A robot's forearm rolls on this shaft, which also takes the torque from its reducer. 400 a year.

Datum: the forearm's mounting face; distances run rearward.
- Forearm: pilot bore 44 mm, eight M6 threads on an 80 circle, a 6 mm dowel on the same circle.
- Lip seal for a 95 mm track, from 2 to 12.
- Two angular-contact bearings, bore 60, at 27 to 40 and 73 to 86. A ground spacer between them sets their preload, and an M60 × 2 locknut, 11 thick, clamps them from behind.
- Reducer's flexible cup: face at 102, spigot 32, eight M6 screws on a 45 circle.
- A 22 mm cable tube comes in from the rear, up to 58, and turns with the shaft. Ahead of it a 32 mm rubber plug grips four cables.

Torque peaks at 220 N m. The forearm bends the shaft with 155 N m at rest; allow five times that in an emergency stop. The rear runs in grease.

Bearings and seal set the outside, and the cables set the bore. In between, strength is no problem. At the front bearing the section is 60 mm with a 32 bore, and 775 N m gives 40 MPa. I still take 42CrMo4, because the threads and the seal's track want a tough steel that grinds well.

It is turned, drilled, and ground on its running surfaces. The journals are 60.01 mm, so the inner rings sit tight under a load that turns relative to them. A 67 mm shoulder stops the front ring. The thread ends in a relief of 57 mm, so the nut can run up to the rear ring.

The front flange is 14 mm thick and its rim is the seal track, with a 30° lead-in at the back that spares the lip. Its eight screws come from behind, through 6.6 mm holes with 4 mm of metal out to the track. Inside, 22.1 mm locates the glued cable tube, and the bore opens to 32 for the plug.

CAD program (build123d, mm):

```python
"""Roll shaft. The forearm's mounting face is at z = 198 and z runs forward, so a distance in the brief is 198 - z."""

import math
from typing import NamedTuple
from build123d import *

CUT = Mode.SUBTRACT
WAYS = {"+X": (1, 0, 0), "-X": (-1, 0, 0), "+Y": (0, 1, 0), "-Y": (0, -1, 0), "+Z": (0, 0, 1), "-Z": (0, 0, -1)}
PITCH = {3: 0.5, 4: 0.7, 5: 0.8, 6: 1, 8: 1.25, 10: 1.5, 12: 1.75, 14: 2, 16: 2}
TAP_DRILL = {3: 2.5, 4: 3.3, 5: 4.2, 6: 5, 8: 6.8, 10: 8.5, 12: 10.2, 14: 12, 16: 14}
CLEARANCE = {3: 3.4, 4: 4.5, 5: 5.5, 6: 6.6, 8: 9, 10: 11, 12: 13.5, 14: 15.5, 16: 18}
COUNTERBORE = {4: 8, 5: 10, 6: 11, 8: 15}
SLIP = 0.03
TIGHT = 0.01
EDGE = 0.5
SEAL_LEAD = (1.2, 30)
DRILL_POINT = 140


def face(way, x=0, y=0, z=0):
    """The plane through a point that looks along an axis."""
    return Plane((x, y, z), x_dir=WAYS["+Y" if "X" in way else "+X"], z_dir=WAYS[way])


def polar(r, angle):
    return r * math.cos(math.radians(angle)), r * math.sin(math.radians(angle))


def circle_of(count, d, start=0):
    return [polar(d / 2, start + 360 * k / count) for k in range(count)]


def oblong(x0, x1, y0, y1, r=0):
    return [(x0, y0, r), (x1, y0, r), (x1, y1, r), (x0, y1, r)]


def lead_length(width, angle):
    return width / math.tan(math.radians(angle))


def stepped(start, outside, inside=(), edge=EDGE, leads=None):
    """The (r, z) outline of a round piece from its steps (diameter, where it ends), with its corners chamfered. leads: the lead-in at each corner (diameter, z) that a seal passes."""
    def side(steps, way):
        points, z0 = [], start
        for k, (d, z1) in enumerate(steps):
            for z, other, inward in ((z0, steps[k - 1][0] if k else None, 1), (z1, steps[k + 1][0] if k + 1 < len(steps) else None, -1)):
                drop = 9 if other is None else way * (d - other) / 2
                c = 0 if drop <= 0 or not d else drop if drop < edge + 0.3 else edge
                c, angle = (leads or {}).get((d, z), (c, 45))
                points += [(d / 2 - way * c, z), (d / 2, round(z + inward * lead_length(c, angle), 6))][::inward]
            z0 = z1
        return [p for k, p in enumerate(points) if not k or math.dist(p, points[k - 1]) > 1e-6]
    return side(outside, 1) + side(inside or [(0, outside[-1][1])], -1)[::-1]


class Holes(NamedTuple):
    """Like holes in one face. kind: plain, tapped or reamed; sunk: the counterbore's diameter and depth."""
    face: Plane
    spots: list
    d: float
    depth: float
    kind: str = "plain"
    through: bool = True
    sunk: tuple = (0, 0)

    @property
    def drill(self):
        return {"plain": self.d, "tapped": TAP_DRILL.get(self.d), "reamed": round(self.d - 0.2, 1)}[self.kind]

    @property
    def drill_depth(self):
        return self.depth + (0 if self.through else {"plain": 0, "tapped": 2 * PITCH.get(self.d, 0), "reamed": 1}[self.kind])


def tapped(plane, spots, m, depth, through=False):
    return Holes(plane, spots, m, depth, "tapped", through)


def reamed(plane, spots, d, depth, through=False):
    return Holes(plane, spots, d, depth, "reamed", through)


def cleared(plane, spots, m, depth, sunk=0):
    return Holes(plane, spots, CLEARANCE[m], depth, sunk=(COUNTERBORE[m], sunk) if sunk else (0, 0))


SMALL_DOWEL_D = 6
BEARINGS = {"6812": (60, 78, 10), "7912": (60, 85, 13), "6807": (35, 47, 7), "6902": (15, 28, 7), "6802": (15, 24, 5), "684": (4, 9, 4)}
B_6812, B_7912, B_6807, B_6902, B_6802, B_684 = BEARINGS.values()
JOURNAL_7912 = B_7912[0] + TIGHT
LIP_SEALS = {"tube": (50, 68, 8), "nose": (95, 110, 10), "lid": (40, 52, 7), "guide": (22, 28, 4), "gear": (18, 28, 6), "flange": (50, 62, 7)}
BEARINGS_4, SHAFT_4_END, SHAFT_4_FLANGE, NECK_X = (112, 158), 96, 184, 198
NECK_BOLTS, NECK_DOWEL, NECK_PILOT_D = circle_of(8, 80, 22.5), [(40, 0)], 44
CUP_BOLTS = circle_of(8, 45, 22.5)
GUIDE_D = 22
GUIDE_X = (-176, 140)
CABLE_GRIP_D = 32
LOCK_RELIEF = (BEARINGS_4[0] - 1, BEARINGS_4[0] + 3, 57)
SHAFT_4 = stepped(SHAFT_4_END, [(B_7912[0] - SLIP, LOCK_RELIEF[1] - 2), (JOURNAL_7912, BEARINGS_4[1] + B_7912[2]), (67, SHAFT_4_FLANGE), (LIP_SEALS["nose"][0], NECK_X), (NECK_PILOT_D - SLIP, NECK_X + 4)],
                  [(32, SHAFT_4_END + 4), (GUIDE_D + 0.1, GUIDE_X[1]), (CABLE_GRIP_D, NECK_X + 4)], leads={(LIP_SEALS["nose"][0], SHAFT_4_FLANGE): SEAL_LEAD})
SHAFT_4_HOLES = {
    "neck": cleared(face("+Z", z=NECK_X), NECK_BOLTS, 6, NECK_X - SHAFT_4_FLANGE),
    "dowel": reamed(face("+Z", z=NECK_X), NECK_DOWEL, SMALL_DOWEL_D, 7),
    "cup": tapped(face("-Z", z=SHAFT_4_END), CUP_BOLTS, 6, 12),
}


def outline(points, plane=Plane.XY):
    """A sketch of a polygon; a point's third number rounds that corner."""
    with BuildSketch(plane) as sketch:
        Polygon(*[p[:2] for p in points], align=None)
        for r in sorted({p[2] for p in points if len(p) > 2 and p[2]}):
            fillet([v for v in sketch.vertices() if any(p[2:] == (r,) and math.dist(p[:2], (v.X, v.Y)) < 1e-6 for p in points)], r)
    return sketch.sketch


def turned(points, plane=Plane.XY, mode=Mode.ADD):
    """Revolves an outline of (r, z) about the plane's normal."""
    revolve(outline(points, Plane(plane.origin, x_dir=plane.x_dir, z_dir=-plane.y_dir)), Axis(plane.origin, plane.z_dir), mode=mode)


def drilled(*patterns):
    """Cuts patterns of holes; a blind one ends in the drill's point."""
    for h in patterns:
        top = [(h.sunk[0] / 2, 0), (h.sunk[0] / 2, -h.sunk[1]), (h.d / 2, -h.sunk[1])] if h.sunk[0] else [(h.d / 2, 0)]
        point = h.drill / 2 / math.tan(math.radians(DRILL_POINT / 2))
        end = [(0, -h.depth)] if h.through else [(h.drill / 2, -h.depth), (h.drill / 2, -h.drill_depth)] * (h.kind != "plain") + [(0, -h.drill_depth - point)]
        with BuildPart() as hole:
            turned([(0, 0), *top, (h.d / 2, -h.depth), *end])
        with Locations(*[h.face.location * Pos(*p) for p in h.spots]):
            add(hole.part, mode=CUT)


with BuildPart() as shaft:
    turned(SHAFT_4)
    turned(oblong(LOCK_RELIEF[2] / 2, 31, *LOCK_RELIEF[:2]), mode=CUT)
    drilled(*SHAFT_4_HOLES.values())

result = shaft.part
```
